We need the upper half of a vacuum's floor nozzle, 150,000 a year. Datum: the wand's tilt axis, X forward, Z up. The lower half ends at Z 0: X 10 to 82, Y ±113, plus a rear part Y ±48 back to X −22.5. Its parts lie in open seats, and this piece must keep them down:
- tilting joint: 32 mm trunnions out to |Y| 25, the +Y one for the air and the other for the wires, 38 mm flanges at |Y| 18 with 3.5 mm felt rings outside them, a 31 mm stem that swings from level to 100°;
- brush bushes, tops at Z −5, X 60, |Y| 105 to 110, for a 30 mm brush on Z −9 with 21 mm hubs and a belt at Y −100;
- front rollers' 2.5 mm journals, X 74.8, Z −19.5, |Y| 99 and 108;
- switch, top at Z −3.5, X 8, Y −33;
- motor, 28 × 24 mm, axis X 27.6, Z 0, Y −54 to −92; it needs cooling air.

Rear wheels, 44 mm, turn on 4 mm pins at X −14, Z −1.5, |Y| 50 to 62; keep fingers off them. Screws come from below at (30, ±11) and (17.5, ±104), 2.9 mm, reaching Z 9.5. End bumpers hook in at X 37, 52 and 67, and have pegs at X 26 and 76.

Four screws are all that hold the nozzle shut, so the cover itself does the clamping. It is one ABS moulding, flame-retardant because of the motor, with 2.2 mm walls and everything inside drawn straight down.

Slim posts reach down to bushes, rollers and switch, and stop within about 0.2 mm of them. The parts stay seated but the journals run free. Webs tie the bushes' and the rollers' posts to the walls, since they are long and thin. Without one, a roller's outer post, at |Y| 108, stands free for about 30 mm. Its web runs to the end wall, 2.2 mm thick, at X 74.8, and leaves only the 18 mm below Z 0 free.

The hood is up to 22 mm high over brush and motor and 25 mm over the joint. A gap 41 mm wide lets the stem swing; its front edge at X 20.3 stops the wand just past upright. Beside it, half-round seats of 32.4 mm close over the trunnions.

Fenders cover the top and front of each wheel over its whole width, 1 mm clear of the tread. A fender that ends at |Y| 56 leaves the outer 6 mm of the tread bare, and as it rolls forward it can draw a finger into the 2 mm gap at the rear wall. So the fenders run out to |Y| 63, 1 mm past the wheels. Slots in the rear wall, 2.4 mm wide, let air to the motor. Notches in the end walls take the bumpers' hooks and pegs.

The part in FreeCAD (millimetres):

```python
"""Nozzle cover."""

import FreeCAD as App
import Part
from FreeCAD import Vector
from math import atan2, cos, radians, sin, sqrt, tan

WALL = 2.2
BOTH = (1, -1)
NOZZLE_HALF = 113
NOZZLE_REAR = 10
NOZZLE_FRONT = 82
HORN_HALF = 48
GAP_HALF = 20.5
TRUNNION_D = 32
REAR_AXLE = (-14, 0, -1.5)
FRONT_ROLLER = (74.8, 103.5, -19.5)
FLOOR_SWITCH = (8, -33, -13)
BRUSH_AT = (60, -9)
BRUSH_HALF = 96
BRUSH_MOTOR_X = 27.6
NOZZLE_SCREWS = [(x, y * s) for x, y in ((30, 11), (17.5, 104)) for s in BOTH]
BUMPER_HOOKS, BUMPER_PEGS, BACK_WALL = (37, 52, 67), (26, 76), 42.5
STEPS = 12  # sections along each curved stretch of the hood


def inset(row, by, up=0):
    """A row (x0, x1, y0, y1, corner radius, z), drawn in and lifted."""
    x0, x1, y0, y1, r, z = row
    return x0 + by, x1 - by, y0 + by, y1 - by, r and max(r - by, 0.3), z + up


def outline(x0, x1, y0, y1, r, z):
    if not r:
        return Part.makePolygon([Vector(x0, y0, z), Vector(x1, y0, z), Vector(x1, y1, z), Vector(x0, y1, z), Vector(x0, y0, z)])
    m = r * (1 - sqrt(0.5))
    sides = [
        ((x0 + r, y0), (x1 - r, y0), (x1 - m, y0 + m)),
        ((x1, y0 + r), (x1, y1 - r), (x1 - m, y1 - m)),
        ((x1 - r, y1), (x0 + r, y1), (x0 + m, y1 - m)),
        ((x0, y1 - r), (x0, y0 + r), (x0 + m, y0 + m)),
    ]  # each with the middle of the corner after it
    edges = []
    for side, following in zip(sides, sides[1:] + sides[:1]):
        start, end, corner = (Vector(*p, z) for p in side)
        edges.append(Part.LineSegment(start, end).toShape())
        edges.append(Part.Arc(end, corner, Vector(*following[0], z)).toShape())
    return Part.Wire(edges)


def prism(row, z1, draft):
    """An outline at its own height, narrowing to z1 by the draft."""
    rise = z1 - row[5]
    end = inset(row, abs(rise) * tan(radians(draft)), rise)
    return Part.makeLoft([outline(*row), outline(*end)], True, True)


def block(x0, x1, y0, y1, z0, z1, r=0, draft=0):
    (x0, x1), (y0, y1) = sorted((x0, x1)), sorted((y0, y1))
    if not draft:
        return Part.makeBox(x1 - x0, y1 - y0, z1 - z0, Vector(x0, y0, z0))
    return prism((x0, x1, y0, y1, r, z0), z1, draft)


def rod(d, at, length, draft):
    """Upright, diameter d at its foot, narrowing by the draft."""
    end = d / 2 - length * tan(radians(draft))
    return Part.makeCone(d / 2, end, length, Vector(*at, 0))


def pin(d, y0, y1, x=0, z=0):
    """A cylinder along y."""
    return Part.makeCylinder(d / 2, abs(y1 - y0), Vector(x, max(y0, y1), z), Vector(0, -1, 0))


def joined(shapes):
    first, *others = shapes
    return first.multiFuse(others)


def body(rows, wall=0):
    """A smooth solid from its first row to its last, which rounds off the rows between. With wall: the room inside, open past the first."""
    if wall:
        girth = [(x1 - x0 + y1 - y0) / 4 for x0, x1, y0, y1, _, _ in rows]
        leans = [0, *(atan2(girth[k] - girth[k + 1], rows[k + 1][5] - rows[k][5]) for k in range(len(rows) - 1)), radians(90)]
        mitres = [(wall * cos((a + b) / 2) / cos((a - b) / 2), wall * sin((a + b) / 2) / cos((a - b) / 2)) for a, b in zip(leans, leans[1:])]
        rows = [inset(row, by, -drop) for row, (by, drop) in zip(rows, [(wall, 0.5), *mitres[1:]])]
    halfway = [tuple((u + v) / 2 for u, v in zip(a, b)) for a, b in zip(rows[1:-2], rows[2:-1])]
    ends = [rows[0], *halfway, rows[-1]]
    spans = []
    for a, b, c in zip(ends, rows[1:-1], ends[1:]):
        sections = []
        for k in range(STEPS + 1):
            t = k / STEPS
            sections.append(outline(*((1 - t) ** 2 * p + 2 * t * (1 - t) * q + t**2 * w for p, q, w in zip(a, b, c))))
        spans.append(Part.makeLoft(sections, True, False, False, 8))
    return joined(spans)


HOOD = [
    [(x0, x1, -y, y, 1.5, z) for z, x0, x1, y in ((0, NOZZLE_REAR, NOZZLE_FRONT, NOZZLE_HALF), (11, 10.3, 81.6, 112.7), (16, 11, 70, 112.6), (22, 12, 44, 112.4), (22, 24, 34, 111.5))],
    [(x0, x1, -y, y, r, z) for z, x0, x1, y, r in ((0, -22.5, 76, HORN_HALF, 4), (8, -22.2, 74, 47.8, 4), (25, -20.5, 50, 47.3, 6), (25, -2, 22, 38, 6))],
]
INSIDE = [body(rows, 1) for rows in HOOD]  # ribs and posts end within the wall


def neck_gap(grow=0):
    """Where the swivel comes out of the cover, between the air's passage and the wires'."""
    return block(-40, 20.3 + grow, -GAP_HALF - grow, GAP_HALF + grow, -1, 30, 1 + grow, -0.5)


def round_seats():
    """Of the swivel and of the rear wheels' pins, which lie below the parting."""
    x, _, z = REAR_AXLE
    pins = [pin(4.3, 41 * s, 52 * s, x, z).fuse(block(x - 2.15, x + 2.15, 41 * s, 52 * s, z, 0)) for s in BOTH]
    return joined([pin(TRUNNION_D + 0.4, -26, 26), *pins])


def motor_can(play=0):
    can = pin(28 + play, -54 + play, -92 - play, BRUSH_MOTOR_X)
    return can.common(block(BRUSH_MOTOR_X - 20, BRUSH_MOTOR_X + 20, -94, -53, -12 - play / 2, 12 + play / 2))


def nozzle_ribs(cover):
    """The walls of brush chamber, belt and air passage, the wheels' bearings and the motor's cradle."""
    (x, z), axle = BRUSH_AT, REAR_AXLE[0]
    walls = []
    for s in BOTH:
        chamber = block(BACK_WALL, NOZZLE_FRONT, (HORN_HALF - 2) * s, (BRUSH_HALF + 0.8) * s, 0, 30, draft=-0.5)
        walls += [
            chamber.cut(block(BACK_WALL + 1.8, NOZZLE_FRONT + 5, (HORN_HALF - 5) * s, (BRUSH_HALF - 1) * s, 0, 30, draft=0.5)),
            block(NOZZLE_REAR + 1, BACK_WALL + 1, (HORN_HALF - 2.3) * s, (HORN_HALF - 0.5) * s, 0, 30, draft=-0.5),
        ]
    cradle = [block(NOZZLE_REAR + 1, BACK_WALL + 1, y, y + 3, 0, 30, draft=-0.5) for y in (-93.5, -55.5)]
    room = INSIDE[0].cut(block(x - 10.9, x + 10.9, -99, 99, -30, z + 10.9, draft=-0.5))
    cover = cover.fuse(joined(walls + cradle).common(room))
    # keeps the air out of the wires' side
    cover = cover.fuse(block(20.5, 22.3, 1 - HORN_HALF, -GAP_HALF - 0.5, 0, 30, draft=-0.5).common(joined(INSIDE)))
    for s in BOTH:
        cover = cover.fuse(block(-24, axle + 4.5, 41.5 * s, 43.3 * s, 0, 30, draft=-0.5).common(INSIDE[1]))
    for s in BOTH:
        cover = cover.fuse(pin(11, (HORN_HALF - 1.5) * s, (HORN_HALF + 1.7) * s, axle).common(block(-30, 0, -60, 60, 0, 10)))
    return cover.cut(round_seats()).cut(motor_can(0.2)).cut(pin(21, -51.5, -95, BRUSH_MOTOR_X))


def vents():
    return joined(block(5, NOZZLE_REAR + 5, y * s, (y + 2.4) * s, 25, 8, draft=0.5) for y in (66, 71, 76, 81) for s in BOTH)


def hook_notches():
    return joined(block(x - half, x + half, 109.8 * s, 115 * s, -1, 4.6, draft=1) for places, half in ((BUMPER_HOOKS, 4.6), (BUMPER_PEGS, 1.3)) for x in places for s in BOTH)


def wire_notch():
    """From the floor switch to the brush motor"""
    return block(14, 18, -49, -44, -1, 2.4, draft=1)


ROLLER_SEATS = [(FRONT_ROLLER[0], FRONT_ROLLER[1] * s + 4.3 * side, FRONT_ROLLER[2]) for s in BOTH for side in BOTH]


def fender(s, d=50, inside=HORN_HALF - 1.8):
    """The hood over a rear wheel, 1 mm past its outer face to keep fingers off; with a smaller d, the room under it."""
    x, _, z = REAR_AXLE
    return pin(d, 40 * s, 70 * s, x, z).common(block(x - 5.5, NOZZLE_REAR + 1.5, inside * s, (HORN_HALF + 15) * s, 0, 30, draft=0.6))


x, z = BRUSH_AT
cover = joined(body(rows) for rows in HOOD)
hollows = []
for rows in HOOD:
    core = prism(inset(rows[0], WALL + 0.02, -1), 30, 1)
    hollows.append(body(rows, WALL).common(core))
cover = cover.cut(joined(hollows).cut(neck_gap(WALL)))
cover = cover.cut(neck_gap())
for s in BOTH:
    cover = cover.fuse(fender(s).cut(fender(s, 46, HORN_HALF + 1.7)))
cover = nozzle_ribs(cover)
for at in NOZZLE_SCREWS:
    cover = cover.fuse(rod(6, at, 30, -0.5).common(INSIDE[abs(at[1]) < HORN_HALF]))
    cover = cover.cut(rod(0.8 * 2.9, at, 15, 0.5))  # a cored hole for a thread-forming screw
cover = cover.fuse(joined(block(x - 1.2, x + 1.2, 105 * s, 109.5 * s, z + 4, 17.2, draft=-0.5) for s in BOTH))  # hold the bushes down
below = INSIDE[0].fuse(block(60, 80, -110, 110, -30, 0))
for seat in ROLLER_SEATS:  # and the front rollers
    cover = cover.fuse(block(-1.2, 1.2, -0.9, 0.9, 1.4, 40, draft=-0.5).translated(Vector(*seat)).common(below))
cover = cover.fuse(block(-0.9, 0.9, -3, 3, 9.55, 36.5, draft=-0.5).translated(Vector(*FLOOR_SWITCH)))  # and the floor switch
webs = (x, 108, NOZZLE_HALF), (FRONT_ROLLER[0], BRUSH_HALF, 99.5), (FRONT_ROLLER[0], 107, NOZZLE_HALF)  # tie the bushes' and the rollers' posts to the walls
for wx, y0, y1 in webs:
    for s in BOTH:
        cover = cover.fuse(block(wx - 1.1, wx + 1.1, y0 * s, y1 * s, 0, 30, draft=-0.5).common(INSIDE[0]))
cover = cover.cut(hook_notches()).cut(vents()).cut(wire_notch())

result = cover.removeSplitter()
Part.show(result)
```
